- Floor of a small racing quadcopter's body. It carries the circuit boards and ties the lower ends of eight posts together.
- Datum: centre of the craft, +y to the tail, mm.
- Posts, M2.5 screws from below: (±19.4, ±45.5) and (±22.3, ±33.1).
- Board stack, M2 screws: (±12, ±22).
- Side walls: 2 mm pegs, 1.8 long, at (±17.3, −55.5) and (±23, ±39.3); upright tabs 1.1 thick and 7 long in y at (±17.9, ±8).
- Tail piece: 2 mm pegs, 1.8 long, at (±12, 56.6); its foot reaches y 70.6.
- Load: a crash puts up to 2.0 N·m into the posts of one corner, shared with a plate above.
- Live solder joints lie 2.5 mm above it, under a power board that runs from y −47 to 53.5. A 0.2 mm PET film, glued on top of the plate over x ±15.5 and y ±46, shields them. Every gram counts.
- Lands on damp grass. 5,000 a year. The maker can't cut carbon-fibre sheet.

The plate must be light, flat and non-conducting, since solder joints sit just above it. Carbon fibre is ruled out, so it is 2 mm phenolic laminate, cut on the router. Every feature goes straight through, so one set-up does it.

Thickness suits the pegs: 1.8 mm long, they end inside the 2 mm sheet and never touch the ground. Peg and M2 holes are 2.2 mm, post holes 2.7 mm. A router leaves round slot ends, so the tab slots are 8.6 mm long and 1.6 wide: that gives a straight 7 mm for the square-ended tab.

The outline narrows to 42 mm at the waist, widens round the posts and ends in a tongue under the tail piece. Fourteen slots of 11 × 3.4 mm remove 14 × 34.9 × 2 mm³, about 1.3 g. Eleven of them lie wholly under the film, which keeps wet grass off the solder joints, and the front three reach only 0.5 mm under the board's edge. Three more at the rear, from y 43.5 to 54.5, would save another 0.3 g, but the film ends at y 46: they would lie open under the last 7.5 mm of the power board, where wet grass can short it. So the laminate is left whole there. Whether the laminate bears the 2.0 N·m crash moment is to be tested with posts and upper plate fitted.

CAD program (FreeCAD, mm):

```python
"""Bottom plate."""

import math
import FreeCAD as App
import Part
from FreeCAD import Vector

DIAGONAL, MOTOR_X = 155, 60.5
MOTOR_Y = math.sqrt((DIAGONAL / 2) ** 2 - MOTOR_X**2)
CORNERS = [(-1, -1), (1, -1), (1, 1), (-1, 1)]  # front left, front right, rear right, rear left
SHEET = 2
BUTTON_HEAD = 1.4  # the body stands on the heads of its lower screws
POST_H = 15
Z_DECK = BUTTON_HEAD + SHEET
Z_ARM = Z_DECK + POST_H
M25_HOLE, M2_HOLE = 2.7, 2.2
BOTTOM_OUTLINE = [(18, -60.8, 2), (25, -45, 20), (27.4, -32, 5), (21, -23, 10), (21, 23, 10), (27.4, 32, 5), (23.5, 52, 12), (16, 60, 10), (7.5, 62, 1.5), (7, 71, 3)]
BOTTOM_VENTS, BOTTOM_VENT = [(x, y) for x in (-9, -3, 3, 9) for y in (-8, 8)] + [(x, y) for x in (-6, 0, 6) for y in (-52, 36)], (11, 3.4)  # none at the rear, where the power board reaches past its film
TAB_X = 17.9
TAB_Y = 8
TAB_L = 7
TAB_SLOT_W = 1.6
PEGS = [(-12, 56.6), (12, 56.6)]
FOOT_PEGS = [(17.3, -55.5), (23, -39.3), (23, 39.3)]  # the right side wall's, in this plate
ARM_SWEEP, ARM_L, ROOT_PITCH = 13, 40.7, 12.7
STACK = [(x, y) for x in (-12, 12) for y in (-22, 22)]


def sin(degrees):
    return math.sin(math.radians(degrees))


def cos(degrees):
    return math.cos(math.radians(degrees))


def arm_place(k):
    """Underside of arm k at its motor's axis, +x outward."""
    sx, sy = CORNERS[k]
    angle = math.degrees(math.atan2(sy * sin(ARM_SWEEP), sx * cos(ARM_SWEEP)))
    return App.Placement(Vector(sx * MOTOR_X, sy * MOTOR_Y, Z_ARM), App.Rotation(Vector(0, 0, 1), angle))


def spot(place, x, y, z=0):
    return tuple(place.multVec(Vector(x, y, z)))


ARMS = [arm_place(k) for k in range(4)]
ROOT_HOLES = [(-ARM_L, -ROOT_PITCH / 2), (-ARM_L, ROOT_PITCH / 2)]
POSTS = [spot(place, *hole)[:2] for place in ARMS for hole in ROOT_HOLES]
FOOT_HOLES = [(side * x, y) for side in (-1, 1) for x, y in FOOT_PEGS]


def outline(corners):
    """A face with straight sides and round corners (x, y, radius)."""
    bends = []
    for before, (x, y, r), after in zip(corners[-1:] + corners[:-1], corners, corners[1:] + corners[:1]):
        here = Vector(x, y, 0)
        a = (Vector(before[0], before[1], 0) - here).normalize()
        b = (Vector(after[0], after[1], 0) - here).normalize()
        half = math.acos(a.dot(b)) / 2
        bends.append((here + a * (r / math.tan(half)), here + (a + b).normalize() * (r / math.sin(half) - r), here + b * (r / math.tan(half))))
    edges = []
    for (start, middle, end), following in zip(bends, bends[1:] + bends[:1]):
        edges.append(Part.Arc(start, middle, end).toShape())
        edges.append(Part.LineSegment(end, following[0]).toShape())
    return Part.Face(Part.Wire(edges))


def both_sides(half):
    return half + [(-x, y, r) for x, y, r in reversed(half)]


def slot(x, y, length, width):
    """Cutter for a round-ended slot along y, through the sheet."""
    r = width / 2
    h = length / 2 - r
    a, b = Vector(x + r, y + h, -1), Vector(x - r, y + h, -1)
    c, d = Vector(x - r, y - h, -1), Vector(x + r, y - h, -1)
    edges = [
        Part.Arc(a, Vector(x, y + h + r, -1), b).toShape(),
        Part.LineSegment(b, c).toShape(),
        Part.Arc(c, Vector(x, y - h - r, -1), d).toShape(),
        Part.LineSegment(d, a).toShape(),
    ]
    return Part.Face(Part.Wire(edges)).extrude(Vector(0, 0, SHEET + 2))


def hole(x, y, diameter):
    """Cutter for a round hole through the sheet."""
    return Part.makeCylinder(diameter / 2, SHEET + 2, Vector(x, y, -1))


plate = outline(both_sides(BOTTOM_OUTLINE)).extrude(Vector(0, 0, SHEET))

cutters = [slot(x, y, *BOTTOM_VENT) for x, y in BOTTOM_VENTS]
cutters += [slot(x, y, TAB_L + TAB_SLOT_W, TAB_SLOT_W) for x in (-TAB_X, TAB_X) for y in (-TAB_Y, TAB_Y)]
cutters += [hole(x, y, M25_HOLE) for x, y in POSTS]
cutters += [hole(x, y, M2_HOLE) for x, y in STACK + PEGS + FOOT_HOLES]

result = plate.cut(cutters)
Part.show(result)
```
